Each pole of a 100 A circuit breaker has a flat brass heater leg, 14 mm wide, and we need 150,000 thermal elements a year that sense its heat and trip the breaker on overload. Two 2.5 mm rivets, 6.4 mm apart across the leg, clamp the element's upper end to it; 32.2 mm below them, on the centreline, the element carries an M3 x 5 adjusting screw. Between 20 and 150 °C the screw must move away from the leg, cross a gap of 0.4 mm and push a lever 1 mm further against up to 5 N, while the heater alone carries the pole's current and a spring passes 7.3 mm to one side of the centreline.

The element has to turn 130 K into 1.4 mm of travel and still push with 5 N. A flat bimetal strip does this without a joint, its high-expansion side against the heater so that it bends away.

- **Thickness 1 mm.** About 30.5 mm bends freely: 14 x 10⁻⁶/K x 30.5² x 130 / 1 = 1.7 mm. The 5 N takes back about 0.25 mm. At 1.5 mm thick, the free travel would be only 1.1 mm.
- **Stress.** Across the rivet holes 8.8 mm of width remains: 5 N x 32.2 mm / (8.8 x 1² / 6) = 110 MPa. 
- **Width 14 mm.** It covers the heater leg and clears the spring.
- **Thread.** A collar drawn 1.1 mm out of the sheet gives M3 four pitches instead of two. It points away from the heater, so the strip lies flat.

A progressive die pierces, draws, taps and cuts off the strip.

CAD program (OpenSCAD, mm):

```openscad
// Bimetal. It is riveted on the heater, its high-expansion side toward it, and carries no current.
// Heights run along y from the breaker's back, and z across the heater leg from its centreline; the leg's face is at x = BIMETAL_X.

$fn = 96;

SHEET = 1.5;
HEATER_X = [29.5, 40.2];
HEATER_W = 14;
BIMETAL_X = HEATER_X[1] + SHEET;
BIMETAL_T = 1;
BIMETAL_Y = [19.5, 59.5];
RIVET_D = 2.5;
RIVET_Y = 55.7;
RIVET_Z = 3.2;
CALIBRATION_Y = 23.5;
CALIBRATION_D = 3;
THREAD_BOSS = 1.1;
CORNER_R = 0.8;
eps = 0.01;

// Sketch a rectangle with round corners.
module outline(size, radius = CORNER_R) {
    offset(r = radius) offset(delta = -radius) square(size);
}

// Draw a collar out of a sheet, from the middle of the sheet up.
module collar(d, thickness, height) {
    cylinder(d = d + thickness, h = thickness / 2 + height);
}

// Holes through the sheet for the two rivets.
module rivet_holes() {
    for (side = [-1, 1])
        translate([BIMETAL_X, RIVET_Y, side * RIVET_Z])
            rotate([0, 90, 0])
                cylinder(r = RIVET_D / 2 + 0.05, h = 2 * SHEET, center = true);
}

// Hole through the sheet and its collar for the calibration screw.
module calibration_hole() {
    translate([BIMETAL_X - eps, CALIBRATION_Y, 0])
        rotate([0, 90, 0])
            cylinder(d = CALIBRATION_D, h = BIMETAL_T + THREAD_BOSS + 2 * eps);
}

module bimetal() {
    difference() {
        union() {
            translate([BIMETAL_X, BIMETAL_Y[0], -HEATER_W / 2])
                rotate([90, 0, 90])
                    linear_extrude(BIMETAL_T)
                        outline([BIMETAL_Y[1] - BIMETAL_Y[0], HEATER_W]);
            translate([BIMETAL_X + BIMETAL_T / 2, CALIBRATION_Y, 0])
                rotate([0, 90, 0])
                    collar(CALIBRATION_D, BIMETAL_T, THREAD_BOSS);
        }
        rivet_holes();
        calibration_hole();
    }
}

bimetal();
```
